A vane pump's outlet valve is a steel leaf, 0.3 mm thick, 25 mm wide and 34 mm long. Something must clamp its root and limit how far it opens.

- Datum: the midpoint between two M4 threads in the valve seat, 11 mm apart across the leaf. Their screw heads are 7 mm wide.
- The leaf runs from -4.5 to 29.5 mm along. It must be free to bend from 4.5 mm onward.
- It covers two outlets centred at 23 mm. There it needs at least 1.5 mm of lift; its tip may rise 2.5 mm at most.
- The leaf strikes 142 times a second and must not bend over an edge.
- Pocket: -5.5 to 30.5 mm along, 13 mm to either side, 6.5 mm corners, 22 mm deep.
- Surroundings: oil at about 85 °C and water vapour.
- Quantity: 1,500 a year.

Clamping and limiting can be done by one strip with a single bend. Its flat end, 9 mm long, presses the leaf's root over the full width and carries the screw heads, which end 1 mm before the bend.

At 4.5 mm the strip turns up by 5°. That gives the leaf 1.6 mm of lift over the outlets and 2.2 mm at its tip, inside both limits. The side facing the leaf is the outside of the bend, with a radius of 3.5 mm, so the leaf meets no edge there. Beyond the bend the strip is as wide as the leaf and reaches its tip, so the leaf is backed over its whole free length.

The thickness is 1.5 mm, five times the leaf's, which makes the stop 5³ = 125 times as stiff. It rings at about 0.56 x 0.0015 / 0.025² x 1,430 = 1,900 Hz, far above the 142 blows a second.

Stainless 304 withstands the moist gas and bends easily. The blank is laser cut, bent and tumbled.

The model, in OpenSCAD:

```openscad
// Reed stop.

$fn = 96;
eps = 0.01;

PORT_PITCH = 11;
REED_W = 25;
REED_R = 6;
REED_FROM = -4.5;
REED_TO = 29.5;
STOP_T = 1.5;
STOP_R = 2;
STOP_BEND = 4.5;
STOP_ANGLE = 5;
REED_HOLES = [for (s = [-1, 1]) [0, s * PORT_PITCH / 2]];
REED_HOLE_D = 4.5;

bend = [STOP_BEND, 0, STOP_T + STOP_R];

// A point of the bend's section, at radius r and angle a from the flat.
function on_bend(r, a) = [bend.x + r * sin(a), bend.z - r * cos(a)];

// The side view: flat foot, bend and raised tongue.
module section() {
    tongue = (REED_TO - STOP_BEND) * [cos(STOP_ANGLE), sin(STOP_ANGLE)];
    polygon(concat(
        [[REED_FROM, 0]],
        [for (a = [0 : STOP_ANGLE]) on_bend(STOP_R + STOP_T, a)],
        [on_bend(STOP_R + STOP_T, STOP_ANGLE) + tongue,
         on_bend(STOP_R, STOP_ANGLE) + tongue],
        [for (a = [0 : STOP_ANGLE]) on_bend(STOP_R, STOP_ANGLE - a)],
        [[REED_FROM, STOP_T]]
    ));
}

// Turns its children with the raised tongue.
module raised() {
    translate(bend) rotate([0, -STOP_ANGLE, 0]) translate(-bend) children();
}

// Cuts both corners of an end at x = 0 round; the plate lies towards +x.
module round_end() {
    for (side = [0, 1])
        mirror([0, side, 0])
            translate([0, -REED_W / 2, -eps])
                linear_extrude(STOP_T + 2 * eps)
                    difference() {
                        translate([-eps, -eps]) square(REED_R + eps);
                        translate([REED_R, REED_R]) circle(REED_R);
                    }
}

difference() {
    rotate([90, 0, 0])
        linear_extrude(REED_W, center = true)
            section();

    translate([REED_FROM, 0, 0]) round_end();
    raised() translate([REED_TO, 0, 0]) mirror([1, 0, 0]) round_end();

    for (p = REED_HOLES)
        translate([p.x, p.y, -eps])
            cylinder(d = REED_HOLE_D, h = STOP_T + 2 * eps);
}
```
